Close the lower front of the robot's frame, but let air through to the housings behind: at least 40 cm² of opening. Heights are from the floor, x from the middle.

The frame is 540 mm wide, its underside at 145. Side shields begin 111.7 mm behind its front face, and the gap up to them must be covered too. The panel above hangs 40 mm further forward and ends at 298; rain running off it must not get behind.

M10 bumper bolts pass at x = ±204, height 214, and clamp the cover to the frame. Towing eyes, M10, pass at x = ±204, height 266. A splash baffle hangs on the back by M4 screws at x = ±80 and ±128, height 253. The bumper's lead comes through a grommet for a 10 mm hole at x = 0, height 278.

The eyes' pull goes into the frame. 60 a year, outdoors.

A single sheet does all of this: 2.28 mm 5052, laser-cut and bent twice. It is 546.6 mm wide outside and 542.0 mm inside, 2 mm more than the frame. At 540.0 mm inside, nothing would be left for some 0.3 mm of paint on sheet and frame, nor for the frame's welding tolerance, so the legs would have to be sprung on and would scrape the paint. Now 1.7 mm is left for that tolerance once both are painted. Its legs run back 112 mm from the front face, which leaves about 2 mm to the side shields.

It reaches from the frame's underside at 145 up to 318, so it laps 20 mm behind the panel above, and water drips off in front of it.

Air comes in through 20 upright slots of 5 x 46 mm at 16 mm pitch, 45 cm² in all. They span 309 mm, which keeps them clear of the bumper bolts. Narrow slots take the laser only about a metre more of cutting than ones twice as wide, and stop stones.

Bumper bolts and eyes get 11 mm holes, the baffle four of 4.5 and the lead one of 10. The bolts clamp the sheet, so it needs no fixings of its own. Edges are brushed before painting.

CAD program (build123d, mm):

```python
"""Front apron, drawn looking backward: y = 0 on its outer face, and its legs run toward +y. On the robot it is turned half round. z is the height from the floor."""

from build123d import *

COVER = 2.28
BEND_R = 2.5
EDGE_BREAK = 0.3
CLEAR = {3: 3.4, 4: 4.5, 5: 5.5, 6: 6.6, 8: 9, 10: 11}
FRAME_X = 270
FRAME_GAP = 1  # on each side, for paint and the frame's welding tolerance
FRAME_LOW = 145
APRON_TOP = 318
APRON_SCREW_X = 204
APRON_SCREW_Z = 214
NOSE_LEG = 112
VENTS, VENT_PITCH, VENT_W, VENT_H, VENT_Z = 20, 16, 5, 46, 215
BAFFLE_XS, BAFFLE_Z = (-128, -80, 80, 128), 253
EDGE_GROMMET = (10, 7, 14)
EDGE_LEAD_Z = 278
TOW_Z = 266
RIGHT = (1, 0, 0)
AHEAD = (0, 1, 0)
BACK = (0, -1, 0)
SIDES = (-1, 1)


def facing(way, x=0, y=0, z=0):
    """A place whose z axis points that way."""
    return Location(Plane((x, y, z), x_dir=AHEAD if way[0] else RIGHT, z_dir=way))


def outline(plane, points):
    """A polygon; a third figure rounds that corner, or chamfers it if negative."""
    with BuildSketch(plane) as sketch:
        Polygon(*[p[:2] for p in points], align=None)
        for u, v, size in (p for p in points if len(p) > 2):
            corner = sketch.vertices().sort_by_distance((u, v, 0))[0]
            fillet(corner, size) if size > 0 else chamfer(corner, -size)
    return sketch.sketch


def folded(plane, points, gauge=COVER, radius=BEND_R):
    """The section of a bent sheet that lies to the left of a line of points; a third figure is that bend's inside radius."""
    ways = [(Vector(*b[:2]) - Vector(*a[:2])).normalized() for a, b in zip(points, points[1:])]
    near, far = [], []
    for p, before, after in zip(points, [ways[0], *ways], [*ways, ways[-1]]):
        shift = Vector(0, 0, gauge).cross(before + after) / (1 + before.dot(after))
        turn, inside = before.cross(after).Z, p[2] if len(p) > 2 else radius
        radii = [(), ()] if abs(turn) < 1e-6 else [(inside + gauge,), (inside,)][:: 1 if turn > 0 else -1]
        near.append((*p[:2], *radii[0]))
        far.append((p[0] + shift.X, p[1] + shift.Y, *radii[1]))
    return outline(plane, near + far[::-1])


def mirrored(points):
    """The points, then their images across the middle."""
    return [*points, *[(-u, *rest) for u, *rest in points[::-1]]]


def cut_edges(cover, gauge=COVER):
    """The rims of a sheet's outline and openings, on both its faces; round holes lie under heads and are left out."""
    normals = {}
    for face in cover.faces():
        for edge in face.edges():
            normals.setdefault(edge, []).append(face.normal_at(edge @ 0.5))
    return ShapeList(edge for edge, pair in normals.items() if pair[0].dot(pair[-1]) < 0.5 and edge.length > 1.2 * gauge and not edge.is_closed)


def on_face(points, y=0):
    """Places on a face that looks backward, as (x, z)."""
    return [facing(BACK, x, y, z) for x, z in points]


APRON_SCREWS, BAFFLE_SCREWS, TOW_EYES = [(s * APRON_SCREW_X, APRON_SCREW_Z) for s in SIDES], [(x, BAFFLE_Z) for x in BAFFLE_XS], [(s * APRON_SCREW_X, TOW_Z) for s in SIDES]
leg = NOSE_LEG
safety_edge = True

half = FRAME_X + FRAME_GAP + COVER
with BuildPart() as apron:
    extrude(folded(Plane.XY.offset(FRAME_LOW), mirrored([(-half, leg), (-half, 0)])), APRON_TOP - FRAME_LOW)
    with BuildSketch(Plane.XZ):
        with Locations((0, VENT_Z)):
            with GridLocations(VENT_PITCH, 0, VENTS, 1):
                SlotOverall(VENT_H, VENT_W, rotation=90)
    extrude(amount=5, both=True, mode=Mode.SUBTRACT)
    with Locations(*on_face(APRON_SCREWS)):
        Hole(CLEAR[10] / 2, COVER)
    with Locations(*on_face(BAFFLE_SCREWS)):
        Hole(CLEAR[4] / 2, COVER)
    if safety_edge:
        with Locations(*on_face(TOW_EYES)):
            Hole(CLEAR[10] / 2, COVER)
        with Locations(*on_face([(0, EDGE_LEAD_Z)])):
            Hole(EDGE_GROMMET[0] / 2, COVER)
    chamfer(cut_edges(apron.part), EDGE_BREAK)

result = apron.part
```
